Beside the body of a rotary indexer sit a servo motor, an air valve and their wiring. This part forms the front, top and floor of their enclosure.

- Datum: the lower back corner of the steel side plate's outer face. The plate is 166 mm deep and 266 mm high. The cover butts against this face and follows its outline.
- It reaches 255 mm out from the plate, where a removable end plate closes it.
- A separate flat panel closes the back, between top and floor. A frame and four lugs are permanently fixed inside.
- The motor's mounting plate has its lower edge 4 mm above the datum and can be let down a further 1 mm. The valve's top is 256 mm above the datum.
- The machine table lies 7 mm below the datum.
- Flood coolant and chips strike it from the front and above. Any water that gets in must drain.
- It does not carry the motor.
- 300 a year.

Coolant comes from the front and above, so those sides should have no seam between them. One sheet bent into a U gives front, top and floor with two bends, and the long seams move to the back panel.

The part is laser cut and bent from S235 steel, which needs no press tool at 300 a year and welds readily to the panel, frame and lugs. The U is 266 mm high, 166 mm deep and 255 mm long, to match the side plate and reach the end plate. Both bends have a 3 mm inside radius.

The sheet is 2 mm thick. The motor's mounting plate can come down to 3 mm above the cover's underside, so 1 mm remains; 3 mm sheet would leave nothing.

A 4 mm weep hole in the floor, halfway along and 20 mm from the back edge, drains what gets in. It faces the table, away from the direct spray.

CAD program (FreeCAD, mm):

```python
"""Motor cover, standing on its side plate end: x points down, y to the back, z out from the side plate.

The U's back is the cover's front. The datum, the side plate's lower back corner, is at x = 133, y = 166, z = 0.
"""

import FreeCAD as App
import Part
from FreeCAD import Vector

PLATE_FACE, CASE_DEPTH, CASE_BOTTOM, CASE_TOP = 139, 166, 7, 273
SHEET = 2
BEND_R = 3
CASE_END = 394
WEEP_D = 4
WEEP_INSET = 20
CASE_HEIGHT = CASE_TOP - CASE_BOTTOM


def block(half, back, depth, length, radius):
    """A box from y = back to y = depth, its two upright edges at the back rounded."""
    box = Part.makeBox(2 * half, depth - back, length, Vector(-half, back, 0))
    corners = [e for e in box.Edges
               if abs(e.CenterOfMass.y - back) < 0.01 and abs(abs(e.CenterOfMass.x) - half) < 0.01
               and abs(e.CenterOfMass.z - length / 2) < 0.01]
    return box.makeFillet(radius, corners)


def channel(width, depth, length):
    """A U of bent sheet, its back on the x axis and its legs toward +y."""
    outer, inner = width / 2, width / 2 - SHEET
    return block(outer, 0, depth, length, BEND_R + SHEET).cut(block(inner, SHEET, depth, length, BEND_R))


cover = channel(CASE_HEIGHT, CASE_DEPTH, CASE_END - PLATE_FACE)
weep = Part.makeCylinder(WEEP_D / 2, SHEET + 2,
                         Vector(CASE_HEIGHT / 2 - SHEET - 1, CASE_DEPTH - WEEP_INSET, (CASE_END - PLATE_FACE) / 2),
                         Vector(1, 0, 0))  # weep hole in the floor

result = cover.cut(weep)
Part.show(result)
```
